The front of an inspection camera rolls endlessly on a spindle. This housing holds the spindle's bearings and seals, and closes the fixed can behind. Zero is the can's front face, on the roll axis; forward is positive, in mm.

- Can: bore 56, flange 80 across. In the flange, 35 from the axis, are two M3 threads, at top and bottom, and four plain holes for M4, 30° to either side of those. The cradle's M4 threads lie behind the four.
- Bearings, 17 × 30 × 7: from -3.2 to 3.8 and from 17.8 to 24.8.
- Two lip seals, 20 × 35 × 7, run on the spindle between 26.3 and 42.
- The spindle's flange, 44 across, spans 42 to 46; the turning fork starts at 46.
- The roll motor's plate stands behind, its front face at -15, on three posts 22 from the axis.

In a fall the camera may take 220 N sideways at 160. Outside are grit and 10 m of water; inside is dry gas at 0.5 bar. The whole camera must come out of its cradle from the front.

Everything here is round about one axis, so I turn it from 6061 bar, 52 mm long.

Sideways, 220 N at 160 mm puts 220 × 159.7/21 = 1,670 N on the front bearing. Both bearings share one 30.01 mm bore, which keeps them in line, between a shoulder and a circlip.

In front, a 35 mm seat 14.7 mm deep takes both seals. A thin skirt with a 45 mm bore then reaches 3 mm over the spindle's flange, with 0.5 mm all round, so coarse grit is kept from the lips. It ends 1 mm short of the fork.

Behind, a 55.94 mm spigot enters the can for 7 mm and carries an O-ring in a groove. The 80 mm flange, 5 thick, has two M3 holes to close the can and four M4 holes that lock the camera in its cradle. Three M3 threads in the rear face take the motor's posts.

CAD program (FreeCAD, mm):

```python
"""Roll housing. Its origin is on the roll axis in the spigot's rear face, 7 mm behind the can's front face, and z runs forward. Stations along the robot (names in _Y) have the can's front face at 350."""

import math

import FreeCAD as App
import Part
from FreeCAD import Vector

PITCH = {2: 0.4, 3: 0.5, 4: 0.7, 5: 0.8, 6: 1, 8: 1.25}
CLEAR = {2: 2.4, 3: 3.4, 4: 4.5, 5: 5.5, 6: 6.6, 8: 8.1}
DRILL_POINT = 140
LEAD_IN = 0.5
SEAT_PLAY = 0.01
SMALL_GROOVE_H = 1.15
CLIP_30 = (31.4, 1.3)
CRADLE_Y = 290
CRADLE_L = 52
CAN_BORE = 56
FLANGE_D = 80
CAN_FLANGE_T = 8
FLANGE_BOLT_R = 35
ROLL_Y = CRADLE_Y + CRADLE_L + CAN_FLANGE_T
ROLL_FLANGE_T, ROLL_SPIGOT, ROLL_NOSE_D, ROLL_NOSE_Y, ROLL_SKIRT = 5, 7, 48, 395, (45, 4)  # the skirt reaches over the spindle's flange and keeps grit from the seals
ROLL_BEARING, ROLL_BEARING_Y, ROLL_SEAL, ROLL_CONE = (17, 30, 7), (346.8, 367.8), (20, 35, 7), (18.6, 1.5)  # 6903; the cone leads the seals on
ROLL_STANDOFF_R = 22


def tapped(at, size, depth):
    """Tools for blind tapped holes that go up from z = 0, each with its pilot drill's run-out and point."""
    core, deep = size - PITCH[size], depth + 1.6 * PITCH[size]
    tip = deep + core / 2 / math.tan(math.radians(DRILL_POINT / 2))
    profile = section([(0, 0), (size, 0), (size, depth), (core, depth), (core, deep), (0, tip)])
    tool = profile.revolve(Vector(0, 0, 0), Vector(0, 0, 1), 360)
    return [tool.translated(Vector(x, y, 0)) for x, y in at]


def drilled(at, d, z, depth):
    """Tools for plain holes that go down from z."""
    return [Part.makeCylinder(d / 2, depth, Vector(x, y, z - depth)) for x, y in at]


def ring_of(radius, count, start=0):
    return [(radius * math.cos(a), radius * math.sin(a)) for a in (math.radians(start + 360 * k / count) for k in range(count))]


def section(points):
    """Half section of a round piece from (diameter, z) corners; a third number chamfers the corner, or rounds it if negative. Such corners are square."""
    corners = [Vector(p[0] / 2, 0, p[1]) for p in points]
    spans = []
    for i, p in enumerate(points):
        corner = corners[i]
        size = abs(p[2]) if len(p) == 3 else 0
        to_last = (corners[i - 1] - corner).normalize()
        to_next = (corners[(i + 1) % len(corners)] - corner).normalize()
        spans.append((corner + to_last * size, corner + to_next * size))
    edges = []
    for i, p in enumerate(points):
        start, end = spans[i]
        edges.append(Part.LineSegment(spans[i - 1][1], start).toShape())
        if len(p) == 3 and p[2] > 0:
            edges.append(Part.LineSegment(start, end).toShape())
        elif len(p) == 3:
            centre = start + end - corners[i]
            middle = centre + (corners[i] - centre).normalize() * -p[2]
            edges.append(Part.Arc(start, middle, end).toShape())
    return Part.Face(Part.Wire(edges))


def along(start, points):
    """Corners given by their station in the robot, as seen from a piece's own origin at `start`."""
    return [(p[0], round(p[1] - start, 3), *p[2:]) for p in points]


CAN_SCREWS, LOCKING_SCREWS = ring_of(FLANGE_BOLT_R, 2, 90), ring_of(FLANGE_BOLT_R, 2, 60) + ring_of(FLANGE_BOLT_R, 2, 120)  # all clear of the fork
ROLL_START, ROLL_SHOULDER_Y, ROLL_MOUTH_Y = ROLL_Y - ROLL_SPIGOT, ROLL_BEARING_Y[1] + ROLL_BEARING[2], ROLL_NOSE_Y - ROLL_SKIRT[1]
ROLL_SEAL_Y, ROLL_CLIP_Y = ROLL_SHOULDER_Y + ROLL_CONE[1], ROLL_BEARING_Y[0]
ROLL_RING_Y, ROLL_RING_ROOT, ROLL_BORE = ROLL_Y - 4, CAN_BORE - 2 * SMALL_GROOVE_H, ROLL_BEARING[1] + SEAT_PLAY
ROLL_HOUSING = along(ROLL_START, [
    (CAN_BORE - 0.06, ROLL_START, LEAD_IN), (CAN_BORE - 0.06, ROLL_RING_Y - 1), (ROLL_RING_ROOT, ROLL_RING_Y - 1), (ROLL_RING_ROOT, ROLL_RING_Y + 1), (CAN_BORE - 0.06, ROLL_RING_Y + 1),
    (CAN_BORE - 0.06, ROLL_Y), (FLANGE_D, ROLL_Y, LEAD_IN), (FLANGE_D, ROLL_Y + ROLL_FLANGE_T, LEAD_IN), (ROLL_NOSE_D, ROLL_Y + ROLL_FLANGE_T, -2), (ROLL_NOSE_D, ROLL_NOSE_Y, 0.3),
    (ROLL_SKIRT[0], ROLL_NOSE_Y, 0.3), (ROLL_SKIRT[0], ROLL_MOUTH_Y), (ROLL_SEAL[1], ROLL_MOUTH_Y, LEAD_IN), (ROLL_SEAL[1], ROLL_SEAL_Y), (26, ROLL_SEAL_Y), (26, ROLL_SHOULDER_Y),
    (ROLL_BORE, ROLL_SHOULDER_Y), (ROLL_BORE, ROLL_CLIP_Y), (CLIP_30[0], ROLL_CLIP_Y), (CLIP_30[0], ROLL_CLIP_Y - CLIP_30[1]), (ROLL_BORE, ROLL_CLIP_Y - CLIP_30[1]),
    (ROLL_BORE, ROLL_START, LEAD_IN)])
ROLL_FACE = ROLL_Y + ROLL_FLANGE_T - ROLL_START
ROLL_POSTS = ring_of(ROLL_STANDOFF_R, 3, 90)
ROLL_HOLES = drilled(CAN_SCREWS, CLEAR[3], ROLL_FACE, ROLL_FLANGE_T) + drilled(LOCKING_SCREWS, CLEAR[4], ROLL_FACE, ROLL_FLANGE_T)
ROLL_POST_TAPS = tapped(ROLL_POSTS, 3, 7)

housing = section(ROLL_HOUSING).revolve(Vector(0, 0, 0), Vector(0, 0, 1), 360)
housing = housing.cut(ROLL_HOLES + ROLL_POST_TAPS)

result = housing
Part.show(result)
```
